Above the front door of a sheet-steel cabinet, a cross member ties the walls together and carries the door's upper pivot.

- The side walls' inner faces are 566 mm apart; it is welded to them.
- It lies on the tops of two rack posts whose rear faces are 68 mm behind the cabinet's front. The roof sheet slopes down to the front, where it leaves 11 mm of height above the level of their tops.
- The pivot is a screw with an M8 thread and a 5.5 mm point that reaches down into the door. Its axis is 12.5 mm from the left wall and 9 mm behind the front.
- The door weighs about 7 kg, is 558 mm wide and 967 mm high, and stands on a lower pivot.
- Hands pass its front edge whenever the door is open.
- 120 are made a year.

The pivot screw needs thread. So the lintel is a flat bar of 10 mm S235, which gives the M8 eight turns and still clears the roof by about 1 mm. Folded sheet would need a welded nut at the same spot. The height would take one, at 2 + 6.8 = 8.8 mm on 2 mm sheet, but it is one more piece to place and weld.

The load itself is small. The door's weight acts about 270 mm from the pivots, so the upper one holds it sideways with 7 x 9.81 x 270 / 967 = 19 N.

The bar is laser cut, 566 mm long and 77 mm deep. That covers the rack posts with 9 mm to spare behind them. The hole lies 9 mm from the front edge, which leaves 5 mm of steel outside the thread.

The front edges are deburred for the hands. The piece is coated together with the welded cabinet. The pivot screw goes in from above, and under the finished roof there is no height left for that. So it is fitted before the roof is welded on, and its point is masked for the coating.

The part in CadQuery (millimetres):

```python
"""Door lintel. x and y run from the middle of the cabinet, whose front is at y = -562; z = 0 lies on the tops of the rack posts."""

import cadquery as cq

CAB_W = 570
CAB_L = 1124
SKIN = 2
FLOOR_T = 10
INNER, FRONT = CAB_W / 2 - SKIN, -CAB_L / 2
RACK_Y = -500
PIVOT = (-270.5, -553)

PIVOT_THREAD = 8

lintel = (
    cq.Workplane("XY")
    .moveTo(-INNER, FRONT)
    .lineTo(INNER, FRONT)
    .lineTo(INNER, RACK_Y + 15)
    .lineTo(-INNER, RACK_Y + 15)
    .close()
    .extrude(FLOOR_T)
    .cut(cq.Workplane("XY").moveTo(*PIVOT).circle(PIVOT_THREAD / 2).extrude(FLOOR_T))
)

result = lintel
```
